A dartboard's number ring must stay put during play, but spring out by hand when the owner turns the board. Four of these hold it.

Measure from the board's centre and face. The ring is 2 mm wire on a 216.5 mm centreline radius, and should be pressed 0.4 mm into the sisal. Each part is fixed at 211 mm radius by one 1.8 x 35 nail with a 4.2 mm head, through the 20 mm bed into the wood behind. About 40 mm is free between the neighbouring numerals, and the rim is at 226 mm. A closed door leaves 12 mm in front of the face.

It should be black and unobtrusive, survive a stray dart and never scratch the ring. We use 24,000 a year.

At 24,000 a year a small mould pays, and ABS gives a black part that flexes a little and is kind to the ring's plating. The clip is 12 x 22 mm and 3.5 mm high, with 4 mm corners and 1.5 degrees of draft.

A lip reaches over the ring and 1 mm past it. The space under the lip is 1.6 mm high, so a 2 mm wire is pushed 0.4 mm into the sisal. The recess follows the ring's inner edge, an arc of 215.5 mm radius, and so locates the ring sideways as well.

A solid block would sink as it cools. The underside is therefore hollowed by 1.6 mm, which leaves a 1.9 mm roof and walls of about 1.3 to 1.5 mm. A 4 mm boss remains round the 2 mm nail hole, so that the nail can't crush the roof. Inside corners at the roof have 0.4 mm radii. With the nail's head it stands 4.3 mm high, well clear of the door.

The model, in CadQuery:

```python
"""Ring clip. About its nail; the lip reaches out over the hoop."""

import math

import cadquery as cq

HOOP_R, HOOP_WIRE = 216.5, 2
HOOP_SUNK = 0.4  # the clips press the hoop into the sisal
CLIP_R, CLIP_IN, CLIP_OUT, CLIP_W, CLIP_H, CLIP_CORNER, CLIP_HOLE = 211, 4.5, 7.5, 22, 3.5, 4, 2
CLIP_CORE, CLIP_BOSS, CLIP_FILLET = (6.2, 19, 2.5), 4, 0.4  # hollow underneath, for an even wall


def clip_blank():
    outline = cq.Sketch().rect(CLIP_IN + CLIP_OUT, CLIP_W).vertices().fillet(CLIP_CORNER)
    return (
        cq.Workplane("XY")
        .center((CLIP_OUT - CLIP_IN) / 2, 0)
        .placeSketch(outline)
        .extrude(CLIP_H, taper=1.5)
    )


depth = HOOP_WIRE - HOOP_SUNK

# room for the hoop under the lip, bounded by the inside of the hoop
hoop_inner = HOOP_R - HOOP_WIRE / 2
arc_end = math.sqrt(hoop_inner**2 - CLIP_W**2) - CLIP_R
under_lip = (
    cq.Workplane("XY")
    .moveTo(arc_end, -CLIP_W)
    .threePointArc((hoop_inner - CLIP_R, 0), (arc_end, CLIP_W))
    .lineTo(CLIP_W, CLIP_W)
    .lineTo(CLIP_W, -CLIP_W)
    .close()
    .extrude(depth)
)

# hollow around the boss
core_length, core_width, core_corner = CLIP_CORE
core = (
    cq.Sketch()
    .rect(core_length, core_width)
    .vertices()
    .fillet(core_corner)
    .reset()
    .circle(CLIP_BOSS / 2, mode="s")
)
hollow = cq.Workplane("XY").placeSketch(core).extrude(depth)

result = (
    clip_blank()
    .cut(under_lip)
    .cut(hollow)
    # the hollow's ceiling and the inner edge of the lip
    .edges()
    .filter(lambda e: abs(e.Center().z - depth) < 1e-3 and e.Center().x < CLIP_IN)
    .fillet(CLIP_FILLET)
    .faces(">Z")
    .workplane(origin=(0, 0, 0))
    .hole(CLIP_HOLE)
)
```
